This is a cross frame in the middle of a survey aircraft's pod. It keeps the skin in shape and joins two floors. Heights z are from the ground, y from the centre plane.

The skin's inside is a rounded section, 196.6 mm wide at z 336, with its belly at z 238.7. A glass tape 20 mm wide runs along the belly's centre seam. A floor 4 mm thick meets each face, top at z 274, with a tab 70 mm wide in the middle. Above z 405 another part lines the roof.

A fuel tank must be able to slide forward through the frame for service. It is 136 mm wide and 120 mm high, with 24 mm corner radii, and moves just above the floors. Payload and batteries press down on the forward tab with up to 90 N at 3.8 g. We make 50 aircraft a year, with one frame in each.

The tank decides the shape: the frame has to be a U. Its opening is 140 mm wide, 2 mm clear of the tank on each side, with the tank's own 24 mm corner radius, and starts at floor level. The legs stop at z 400, 5 mm under the roof lining.

I cut it by laser from 6 mm plywood and varnish it. The legs are about 28 mm wide where the pod is widest. A notch 70.2 mm wide in the bottom web takes both floor tabs, with 0.2 mm of play along their width. It leaves 29 mm of wood below, or 23 mm net of a slot in the web, ample for 90 N.

A shallow notch, 22 mm wide and 1.8 mm deep, clears the seam tape. Each leg also has an upright 26 x 10 mm slot, and the web a 24 x 6 mm one. The outline leaves 0.1 mm for glue to the skin.

CAD program (build123d, mm):

```python
"""Mast frame."""

import math
from bisect import bisect
from functools import cache
from itertools import accumulate
from build123d import *

GLUE = 0.1  # bond line between a skin and what it lies on
POD_SKIN = 1.7
FRAME_PLY = 6
FLOOR_PLY = 4
POD_ROWS = [
    (-30, 75, 258, 420, 337, 3.4), (0, 78, 256, 428, 337, 3.4), (70, 85, 252, 446, 337, 3.2),
    (160, 94, 248, 463, 337, 3.1), (260, 99, 244, 473, 337, 3.0), (400, 100, 240, 477, 337, 2.9),
    (640, 100, 237, 477, 336, 2.8), (740, 98, 236, 474, 334, 2.7), (826, 95, 236, 466, 330, 2.6),
    (912, 89, 236, 450, 324, 2.5), (997, 78, 238, 426, 316, 2.3), (1061, 66, 243, 401, 310, 2.2),
    (1104, 54, 252, 378, 306, 2.1), (1143, 39, 266, 349, 303, 2), (1168, 24, 280, 327, 302, 2),
    (1178, 12, 291, 314, 302, 2), (1181, 4, 298, 306, 302, 2),
]
POD_DRAFT = 1.5
FRAME_X = {"firewall": 0, "rear gear": 156, "front gear": 250, "tank": 438, "mast": 640, "steering": 954, "nose": 1085}  # rear faces
FLOOR_Z = 274
TAB_W = 70
FRAME_TOP = {"rear gear": 414, "front gear": 422, "tank": 428, "mast": 400}
HARNESS = (85, 376)  # y and z of the cable holes in the frames
KEEL_HOLE_Z = 254  # cable hole under the floors
TAPE_W = 20
TAPE_NOTCH = 1.8
WING_PLATE_Y, WING_PLATE_Z = 70, 332  # half the opening's width; the second value serves other frames only
TANK_R = 24
LOW = (Align.CENTER, Align.CENTER, Align.MIN)
SIDES = (1, -1)  # left, right


def sin(degrees):
    return math.sin(math.radians(degrees))


def cos(degrees):
    return math.cos(math.radians(degrees))


def tan(degrees):
    return math.tan(math.radians(degrees))


def evened(rows, count, weights):
    """Rows at even steps, on curves that pass through the given ones and never overshoot them."""
    steps = [math.hypot(*((v - u) * w for u, v, w in zip(a, b, weights))) for a, b in zip(rows, rows[1:])]
    rates = [[(v - u) / h for u, v in zip(a, b)] for a, b, h in zip(rows, rows[1:], steps)]
    slopes = [rates[0], *([2 * p * q / (p + q) if p * q > 0 else 0 for p, q in zip(a, b)] for a, b in zip(rates, rates[1:])), rates[-1]]
    out = []
    for i in range(count):
        s, k = i * sum(steps) / (count - 1), 0
        while k < len(steps) - 1 and s > steps[k]:
            s, k = s - steps[k], k + 1
        t, h = s / steps[k], steps[k]
        out.append(tuple((1 + 2 * t) * (1 - t) ** 2 * a + t * (1 - t) ** 2 * h * p + t * t * (3 - 2 * t) * b + t * t * (t - 1) * h * q
                         for a, b, p, q in zip(rows[k], rows[k + 1], slopes[k], slopes[k + 1])))
    return out


def between(rows, value, column=0):
    """The row at which a rising column has this value."""
    k = min(max(bisect([r[column] for r in rows], value), 1), len(rows) - 1)
    t = (value - rows[k - 1][column]) / (rows[k][column] - rows[k - 1][column])
    return tuple(a + (b - a) * t for a, b in zip(rows[k - 1], rows[k]))


def inset_rows(rows, inset):
    """Pod rows moved inward by inset, each with the draft that it needs at the centre seam."""
    out = []
    for k, (x, half, low, high, mid, full) in enumerate(rows):
        a, b = rows[max(k - 1, 0)], rows[min(k + 1, len(rows) - 1)]
        slopes = [way * (b[i] - a[i]) / (b[0] - a[0]) for i, way in ((1, 1), (2, -1), (3, 1))]
        mean = sum(slopes) / 3
        shift = inset * mean / math.hypot(1, mean)
        less = [inset * math.hypot(1, s) - s * shift for s in slopes]
        out.append((x + shift, half - less[0], low + less[1], high - less[2], mid, full, tan(POD_DRAFT) * min(math.hypot(1, mean), 3)))
    return out


@cache
def pod_rows(inset, count=56):
    return inset_rows(evened(POD_ROWS, count, (1, 2.5, 1.5, 1.5)), inset)


def pod_row(x, inset):
    return between(pod_rows(inset, 400), x)


def pod_line(row):
    """The left half of a section as (y, z), from the belly to the top."""
    _, half, low, high, mid, full, draft = row
    points = []
    for k in range(241):
        out = abs(sin(k * 0.75)) ** (2 / full) if 0 < k < 240 else 0
        rise = abs(cos(k * 0.75)) ** (2 / full)
        depth = (mid - low if k < 120 else high - mid) - draft * half * out
        points.append((half * out, mid + depth * rise * (-1 if k < 120 else 1)))
    return points


def pod_section(row, side, skirt=0.0):
    """A section across x: its left (1) or right (-1) half, carried on past the seam by skirt, or all of it (0)."""
    x, draft, line = row[0], row[6], pod_line(row)
    run = [(s, *p) for s, p in zip([0, *accumulate(math.dist(a, b) for a, b in zip(line, line[1:]))], line)]
    spots, step = [between(run, run[-1][0] * k / 20)[1:] for k in range(21)], run[-1][0] / 20

    def flank(s):
        ways = [Vector(0, s * way, draft).normalized() * step for way in (1, -1)]
        return Edge.make_spline([Vector(x, s * y, z) for y, z in spots], ways, parameters=list(range(21)), scale=False)

    if not side:
        return Wire([flank(1), flank(-1)])
    feet = [(x, -side * skirt, row[3] + 0.06 * skirt), (x, -side * skirt, row[2] - 0.06 * skirt)] if skirt else []
    return Wire([flank(side), *Wire.make_polygon([(x, 0, row[3]), *feet, (x, 0, row[2])], close=False).edges()])


LINING = POD_SKIN + GLUE
FIT = 0.2  # play of a tab in its slot


def pod_outline(x, thickness, inset=LINING):
    """The outline of a frame, as (y, z)."""
    a, b = pod_row(x, inset), pod_row(x + thickness, inset)
    row = (0, min(a[1], b[1]), max(a[2], b[2]), min(a[3], b[3]), (a[4] + b[4]) / 2, min(a[5], b[5]), a[6])
    return Face(Plane.YZ.to_local_coords(pod_section(row, 0)))


def frame_outline(name):
    """Notched for the seam tape."""
    outline = pod_outline(FRAME_X[name], FRAME_PLY)
    with BuildSketch() as frame:
        add(outline)
        with Locations((0, outline.bounding_box().min.Y)):
            Rectangle(TAPE_W + 2, 2 * TAPE_NOTCH, mode=Mode.SUBTRACT)
    return frame.sketch


def slots(spans, top, thickness):
    """Slots for tabs that run from y0 to y1."""
    with BuildSketch() as cut:
        for y0, y1 in spans:
            with Locations(((y0 + y1) / 2, top - thickness / 2)):
                Rectangle(abs(y1 - y0) + FIT, thickness + 0.3)
    return cut.sketch


MIDDLE_TAB = [(-TAB_W / 2, TAB_W / 2)]


def open_frame(name, floor):
    """A frame that is open above, for the tank to pass; floor: the lower edge of its keel notch."""
    with BuildSketch() as frame:
        add(frame_outline(name))
        with Locations((0, FRAME_TOP[name])):
            Rectangle(300, 200, align=LOW[1:], mode=Mode.SUBTRACT)
        with Locations((0, FLOOR_Z)):
            RectangleRounded(2 * WING_PLATE_Y, 300, TANK_R, align=LOW[1:], mode=Mode.SUBTRACT)
        add(slots(MIDDLE_TAB, FLOOR_Z + 1, FLOOR_Z + 1 - floor), mode=Mode.SUBTRACT)
        if name != "mast":
            with Locations((0, WING_PLATE_Z)):
                Rectangle(2 * (WING_PLATE_Y + FLOOR_PLY) + FIT, 200, align=LOW[1:], mode=Mode.SUBTRACT)
        with Locations(*[(side * HARNESS[0], HARNESS[1]) for side in SIDES]):
            SlotOverall(26, 10, rotation=90, mode=Mode.SUBTRACT)
        with Locations((0, KEEL_HOLE_Z)):
            SlotOverall(24, 6, mode=Mode.SUBTRACT)
    return frame.sketch


with BuildPart() as frame:
    with BuildSketch(Plane.YZ):
        add(open_frame("mast", FLOOR_Z - FLOOR_PLY))
    extrude(amount=FRAME_PLY)

result = frame.part
```
